A machine table slides on a bed 500 mm long and 120 mm wide. The rails and belt on the bed need a lid that the table's saddle can pass. Heights are from the rail seats, widths from the centre line.

- The saddle goes under the lid and comes out at both sides. Inside, it fills up to 52 mm from the centre and 19 mm high. Its wings pass outward between heights 4 and 11, and rise again from 61.5 mm outward.
- The table's underside is at height 25.
- The lid can be held only at its two ends, by thin upright plates that take their holes from it.
- A hand leaning on it with 30 N must not press it on to the saddle.
- Sealant may drip on it, and it is wiped clean.
- 300 a year.

The lid spans 500 mm with nothing beneath it, so its edges have to act as beams. An extrusion puts metal there at no extra work: a 2 mm top at height 20 to 22, with a 7 x 8 mm boss along each edge and a 2 mm lip down to height 12.

That leaves 1 mm over the saddle, 1 mm over its wings and 3 mm under the table. The section's second moment is about 1,700 mm⁴, so 30 N in the middle bends it 30 x 500³ / (48 x 69,000 x 1,700) = 0.67 mm, less than the gap.

The bosses also take the M3 end screws, 8 mm deep, so the top has no holes for sealant to enter. 6063 extrudes well in thin walls, and anodising gives a surface that wipes clean. The top is plain, since even shallow grooves along it, 1.2 mm wide and 0.5 mm deep, would hold sealant where a cloth doesn't reach.

The model, in build123d:

```python
"""Y cover."""

from build123d import *

RIGHT = (1, 0, 0)
BOTH = (-1, 1)
G18, G14 = 9.728, 13.157  # ISO 228 G1/8 and G1/4; this part has neither
PITCH = {3: 0.5, 4: 0.7, 5: 0.8, 6: 1, 12: 1, 16: 1, G18: 0.907, G14: 1.337}
CORE = {3: 2.5, 4: 3.3, 5: 4.2, 6: 5, 12: 11, 16: 15, G18: 8.8, G14: 11.8}
BASE_L = 500
PORT_BOSS = 8
Y_UNIT_W = 120
Y_UNIT_TOP = 22
Y_COVER_T, Y_COVER_LIP, Y_COVER_BOSS = 2, 10, 7
Y_COVER_PORT = (56.5, 17.5)


def facing(point, z, x=None):
    return Plane(point, x_dir=x, z_dir=z).location


def drill(points, side, d, depth):
    """Holes that start at the points, on a face that looks toward side."""
    with Locations(*[facing(p, side) for p in points]):
        Cylinder(d / 2, depth, align=(Align.CENTER, Align.CENTER, Align.MAX), mode=Mode.SUBTRACT)


def tap(points, side, thread, depth, blind=False):
    drill(points, side, thread, depth)
    if blind:
        drill(points, side, CORE[thread], depth + 3 * PITCH[thread])


def patch(x0, x1, y0, y1, mode=Mode.ADD):
    with Locations(((x0 + x1) / 2, (y0 + y1) / 2)):
        Rectangle(abs(x1 - x0), abs(y1 - y0), mode=mode)


def patches(x0, x1, y0, y1, mode=Mode.ADD):
    """A rectangle and its mirror image."""
    for i in BOTH:
        patch(i * x0, i * x1, y0, y1, mode)


def draw_along_x(section, x0, x1):
    extrude(Plane.YZ.offset(x0) * section, amount=x1 - x0, dir=RIGHT)


def y_cover_section():
    with BuildSketch() as section:
        patch(-Y_UNIT_W / 2, Y_UNIT_W / 2, Y_UNIT_TOP - Y_COVER_T, Y_UNIT_TOP)
        patches(Y_UNIT_W / 2 - Y_COVER_BOSS, Y_UNIT_W / 2, Y_UNIT_TOP - PORT_BOSS, Y_UNIT_TOP)
        patches(Y_UNIT_W / 2 - Y_COVER_T, Y_UNIT_W / 2, Y_UNIT_TOP - Y_COVER_LIP, Y_UNIT_TOP)
        fillet(section.vertices().group_by(Axis.Y)[-1], 1.5)
    return section.sketch


with BuildPart() as cover:
    draw_along_x(y_cover_section(), -BASE_L / 2, BASE_L / 2)
    for i in BOTH:
        tap([(i * BASE_L / 2, j * Y_COVER_PORT[0], Y_COVER_PORT[1]) for j in BOTH], (i, 0, 0), 3, 8, blind=True)

result = cover.part
```
